Distances run forward along the tool axis from the wrist's bending axis.

- Job: carry the tool spindle of a robot wrist.
- The wrist body's front face lies at 38 mm and measures 62 × 72 mm. It has a 54 mm pilot bore, with an O-ring round it in a recess 58.5 mm across.
- Spindle bearings: 25 × 42 × 9 from 28 to 37 mm, and 30 × 42 × 7 from 66 to 73 mm. A 35 × 45 × 7 seal ends flush with the front.
- A bevel gear's hub ends at 27.5 mm.
- A bracket 6 mm thick bolts to the housing's front face at 81 mm. The turning tool flange begins at 91 mm.
- Load: 20 kg, centred 180 mm out.
- Light weight matters, as the part hangs at the arm's end. Spray outside, oil inside.
- 300 a year.

The load overhangs both bearings: 196 N × 110 / 37 puts about 590 N on the rear one and 780 N on the front. Aluminium carries that easily and keeps the wrist light, so I turn the housing from 6061-T6.

Both bearings have 42 mm seats. Between them the bore narrows to 38.5 mm, so that each outer ring has its own shoulder. The seal's 45 mm seat follows at the front.

A 53.96 mm spigot centres the housing in the wrist body. Behind the 60 mm nose a flange 6 mm thick is milled to 61 × 70 mm. It stays inside the body's outline and still covers the O-ring's recess. Four 4.5 mm holes at 49 × 58 mm leave room for screw heads beside the nose.

The bracket gets four M3 threads, 8 mm deep, on a 52.5 mm circle, in the middle of the ring left round the seal. Two flats are milled on the nose, 55 mm apart.

The model, in build123d:

```python
"""J6 housing."""

import math
from collections import namedtuple
from dataclasses import dataclass
from itertools import pairwise
from build123d import *

HAND = 100
X, Y, Z = Vector(1, 0, 0), Vector(0, 1, 0), Vector(0, 0, 1)
STOCK = 3
SLIP = 0.04
PITCH = {3: 0.5, 4: 0.7, 5: 0.8, 6: 1, 8: 1.25, 10: 1.5, 12: 1.75, 16: 2}
CLEARANCE = {3: 3.4, 4: 4.5, 5: 5.5, 6: 6.6, 8: 9, 10: 11, 12: 13.5, 16: 17.5}


def site(at, out, toward=None):
    """The plane of a face at a point, looking out of the metal."""
    return Plane(Vector(at), x_dir=toward or (Y if abs(out.X) > 0.9 else X), z_dir=out)


def seat(at, out, toward=None):
    return Location(site(at, out, toward))


def circle_of(at, out, across, count, start=0.0):
    turns = [math.radians(start + k * 360 / count) for k in range(count)]
    return [site(at, out).from_local_coords((across / 2 * math.cos(t), across / 2 * math.sin(t))) for t in turns]


def corners_of(at, out, long, wide):
    return [site(at, out).from_local_coords((a * long / 2, b * wide / 2)) for a, b in ((-1, -1), (1, -1), (1, 1), (-1, 1))]


def outline(points, radius=0, plane=Plane.XY):
    """A polygon with round corners; a point's third number is its own radius."""
    clockwise = sum(a[0] * b[1] - a[1] * b[0] for a, b in pairwise([*points, points[0]])) < 0
    with BuildSketch(plane) as sketch:
        Polygon(*(p[:2] for p in points[::-1 if clockwise else 1]), align=None)
        for p in points:
            if r := p[2] if len(p) > 2 else radius:
                fillet(sketch.vertices().sort_by_distance((*p[:2], 0))[0], r)
    return sketch.sketch


def spun(points, at=(0, 0, 0), out=Z):
    """A round body from points (radius, height, corner radius) about an axis."""
    return seat(at, out) * Solid.revolve(outline(points, plane=Plane.XZ).face(), 360, Axis.Z)


def staircase(steps, start=0):
    ends = [start, *(z for _, z in steps)]
    return [(d / 2, z) for (d, _), span in zip(steps, pairwise(ends)) for z in span]


@dataclass
class Turned:
    """Half section of a turned piece: steps (diameter, up to z) outside and inside, with all edges chamfered."""

    outside: list
    inside: list = ()
    edge: float = 0.5
    start: float = 0

    @property
    def end(self):
        return self.outside[-1][1]

    def points(self):
        ring = [Vector(p) for p in staircase(self.outside, self.start) + staircase(self.inside or [(0, self.end)], self.start)[::-1]]
        points = []
        for a, b, c in zip(ring[-1:] + ring[:-1], ring, ring[1:] + ring[:1]):
            size = min(self.edge, 0.4 * (a - b).length, 0.4 * (c - b).length)
            broken = size > 0.1 and b.X > 0 and (b - a).cross(c - b).Z > 0
            points += [b + (p - b).normalized() * size for p in (a, c)] if broken else [b]
        return [(p.X, p.Y) for p in points]

    def section(self):
        return outline(self.points(), plane=Plane.XZ)


@dataclass
class Facing:
    """A flat that is open at both ends of its length or, if crosswise, of its width."""

    name: str
    at: tuple
    out: Vector
    long: float
    wide: float
    over: float = STOCK + 1
    crosswise: bool = False

    def solids(self):
        return [seat(self.at, self.out) * Pos(-self.long / 2, -self.wide / 2) * Solid.make_box(self.long, self.wide, self.over)]


@dataclass
class Holes:
    """Drilled, reamed or tapped holes. A thread is drawn at its major diameter, depth deep."""

    name: str
    points: list
    out: Vector
    d: float
    depth: float
    tapped: bool = False
    reamed: bool = False

    def drill(self):
        if self.tapped:
            return round(self.d - PITCH[self.d], 1), self.depth + 3 * PITCH[self.d]
        return (round(self.d - 0.2, 1), self.depth + 1) if self.reamed else (self.d, self.depth)

    def solids(self):
        d, depth = self.drill()
        step = [(self.d / 2, -self.depth), (d / 2, -self.depth)] if d < self.d else []
        hole = spun([(0, 0), (self.d / 2, 0), *step, (d / 2, -depth), (0, -depth - d / 2 * math.tan(math.radians(20)))])
        return [seat(p, self.out) * hole for p in self.points]


def machine(cuts):
    """Takes the machined features out of the part that is being built."""
    for cut in cuts:
        add(cut.solids(), mode=Mode.SUBTRACT, clean=False)


Ring = namedtuple("Ring", "bore d wide")
BODY_FRONT = 38
J6_REAR_BEARING, J6_BEARING, J6_SEAL, J6_BEARING_X = Ring(25, 42, 9), Ring(30, 42, 7), Ring(35, 45, 7), (28, 66)
J6_NOSE, J6_NOSE_D, J6_SPIGOT, J6_SQUARE = 81, 61, 54, (61, 70, 6)
J6_HOUSING = Turned([(J6_SPIGOT - SLIP, BODY_FRONT), (92, BODY_FRONT + J6_SQUARE[2]), (J6_NOSE_D - 1, J6_NOSE)],
                    [(J6_REAR_BEARING.d, J6_BEARING_X[0] + J6_REAR_BEARING.wide), (38.5, J6_BEARING_X[1]), (J6_BEARING.d, J6_NOSE - J6_SEAL.wide), (J6_SEAL.d, J6_NOSE)], 0.4, J6_BEARING_X[0])
STAY_PCD = 52.5
J6_HOUSING_CUTS = [Holes("Screw holes", corners_of((0, 0, BODY_FRONT + J6_SQUARE[2]), Z, 49, 58), Z, CLEARANCE[4], 7),
                   Holes("Bracket threads", circle_of((0, 0, J6_NOSE), Z, STAY_PCD, 4, 45), Z, 3, 8, tapped=True)]
J6_HOUSING_FLATS = [Facing("Flat", (0, way * 27.5, BODY_FRONT + J6_SQUARE[2] + 11), Y * way, 40, 20) for way in (-1, 1)]

with BuildPart() as housing:
    revolve(J6_HOUSING.section(), Axis.Z)
    with BuildSketch():
        RectangleRounded(*J6_SQUARE)
    extrude(amount=HAND, mode=Mode.INTERSECT)
    machine(J6_HOUSING_CUTS + J6_HOUSING_FLATS)

result = housing.part
```
